Design the flange that ends the short leg of a vacuum elbow and is clamped to the next pipe. Its front follows ISO 2861 KF50: 75 mm outside, recess 52.2 mm across and 2.5 mm deep, rim 3 mm, back tapered at 15°, neck no more than 57 mm. Measured from the sealing face, the elbow's spigot, 52.5 mm across with a 50 mm bore, ends at 4.5 mm, and its shoulder lies at 5.5 mm. The joint must be gas-tight from vacuum to 1.5 bar absolute and leave no pocket on the vacuum side. The yearly need is 2,000.

The elbow's shoulder sets the thickness at 5.5 mm, so the flange is little more than the standard rim and its taper. At that depth the 15° back has come in to 56.3 mm, inside the 57 mm limit, and no neck is needed.

A socket 52.6 mm across and 1 mm deep drops over the spigot with 0.05 mm of play all round. That centres the flange and is close enough to fuse without filler. The weld is made from the bore, where the seam lies only 4.5 mm below the sealing face, so the socket stays open to the air side. Between recess floor and seat there are 2 mm of metal to take the weld.

It is turned from 304L hollow bar, with sealing face and recess cut in one chucking. Edges of rim, recess and bore are broken by 0.3 mm.

The part in build123d (millimetres):

```python
"""Flat flange."""

from math import radians, tan
from build123d import *

kf50_d, kf50_recess = 75, 52.2
rim, recess_depth, back_angle = 3, 2.5, 15
back_slope = tan(radians(back_angle))
edge_break = 0.3
flat_thick = 5.5
weld_play = 0.1  # of an end in its weld socket, close enough to fuse without filler
bore = 50
spigot_d = 52.5
spigot_length = 1
flat_seat = flat_thick - spigot_length


def back_height(outside, d):
    """Thickness of a KF flange at diameter d of its tapered back."""
    return rim + (outside - d) / 2 * back_slope


def back_diameter(outside, thick):
    """Diameter at which the tapered back of a KF flange reaches that thickness."""
    return outside - 2 * (thick - rim) / back_slope


def kf_outline(outside, recess, back_d):
    """(r, z) from the recess over sealing face and rim up the tapered back."""
    r = outside / 2
    return [(recess / 2, recess_depth), (recess / 2, edge_break), (recess / 2 + edge_break, 0),
            (r - edge_break, 0), (r, edge_break), (r, rim - edge_break),
            *[(d / 2, back_height(outside, d)) for d in (outside - 2 * edge_break, back_d)]]


def weld_socket(d, pipe_bore, mouth, seat):
    """(r, z) down a socket of diameter d to the bore."""
    return [(d / 2, mouth), (d / 2, seat), (pipe_bore / 2, seat)]


def bore_mouth(d):
    """(r, z) over the broken edge of a bore of diameter d to the floor of the recess."""
    return [(d / 2, recess_depth + edge_break), (d / 2 + edge_break, recess_depth)]


elbow_socket = spigot_d + weld_play
flat_outline = [*kf_outline(kf50_d, kf50_recess, back_diameter(kf50_d, flat_thick)),
                *weld_socket(elbow_socket, bore, flat_thick, flat_seat), *bore_mouth(bore)]
outline = flat_outline

with BuildPart() as piece:
    with BuildSketch(Plane.XZ):
        Polygon(*outline, align=None)
    revolve(axis=Axis.Z)

result = piece.part
```
